- Backs the curved safety edge on the nose of a driverless hospital vehicle, so that the edge is squeezed and switches wherever it is touched.
- Heights count from the ground, angles from straight ahead.
- Safety edge: self-adhesive rubber, 28 high, its middle at height 52. Its back face has a radius of 292 and runs to 71° on each side.
- The edge's lead leaves its back straight ahead, at height 52, and must pass inwards.
- Above: a flat horizontal shelf with the same outer radius, underside at height 69.
- Behind: two upright ribs, 6 thick, 54 to each side of the middle.
- Ramps need at least 33 of ground clearance here.
- Knocks of 500 N from beds and door frames; wet floors; hands at the edges when the bumper is changed.
- Two per vehicle, 240 a year.

A safety edge switches reliably only against a firm, smooth back. The rim is a strip of 3 mm mild steel, laser-cut flat and rolled to an outside radius of 292, so the rubber lies on it without a step over the whole 142°.

It reaches from height 36 to 69. That covers the 28 mm edge with 2 mm to spare below and 3 above, and keeps the ground clearance. Along the top it is welded to the shelf, which holds its curve. The two ribs carry a frontal knock straight back.

A 10 mm hole in the middle, cut in the flat strip, lets the lead through directly behind the place where it leaves the rubber.

Mild steel is enough because the welded bumper is powder-coated as one piece. The cut edges are broken by 0.3 mm, for hands and so that the coating covers them.

CAD program (build123d, mm):

```python
"""Bumper rim."""

from build123d import *

X, Y, Z = Vector(1, 0, 0), Vector(0, 1, 0), Vector(0, 0, 1)
EDGE_BREAK = 0.3
GROMMET_HOLE = 10
SKIRT_Z = (36, 136)
RIM_R = 292
RIM_T = 3
RIM_SWEEP = 71
SHELF_Z = 69
EDGE_Z = 52


def at(x=0, y=0, z=0, axis=Z, toward=None):
    """A place whose z points along axis, and whose x points toward."""
    return Plane((x, y, z), x_dir=toward or (Y if abs(axis.X) > 0.9 else X), z_dir=axis).location


def holes(d, places, reach=30):
    """Holes that run reach to both sides of their places."""
    with Locations(*places):
        Cylinder(d / 2, 2 * reach, mode=Mode.SUBTRACT)


def break_edges(sheet, size):
    """Breaks the outline and the holes of a sheet piece on both faces; with no size it stays as the laser leaves it."""
    beside = {}
    for face in sheet.faces():
        for edge in face.edges():
            beside.setdefault(edge, []).append(face)
    skin, cut = list(sheet.faces().sort_by(SortBy.AREA)[-2:]), []
    for face in skin:
        for edge in face.edges():
            for other in beside[edge]:
                if other.normal_at(edge @ 0.5).get_angle(face.normal_at(edge @ 0.5)) > 5:
                    cut.append(edge)
                elif other not in skin:  # the face runs on through a bend
                    skin.append(other)
    if size:
        chamfer(cut, size)


edge = EDGE_BREAK

with BuildPart() as rim:
    with BuildSketch(Plane.XZ.rotated((0, 0, -RIM_SWEEP))):
        with Locations((RIM_R - RIM_T, SKIRT_Z[0])):
            Rectangle(RIM_T, SHELF_Z - SKIRT_Z[0], align=Align.MIN)
    revolve(axis=Axis.Z, revolution_arc=2 * RIM_SWEEP)
    holes(GROMMET_HOLE, [at(RIM_R, 0, EDGE_Z, X)])
    break_edges(rim, edge)

result = rim.part
```
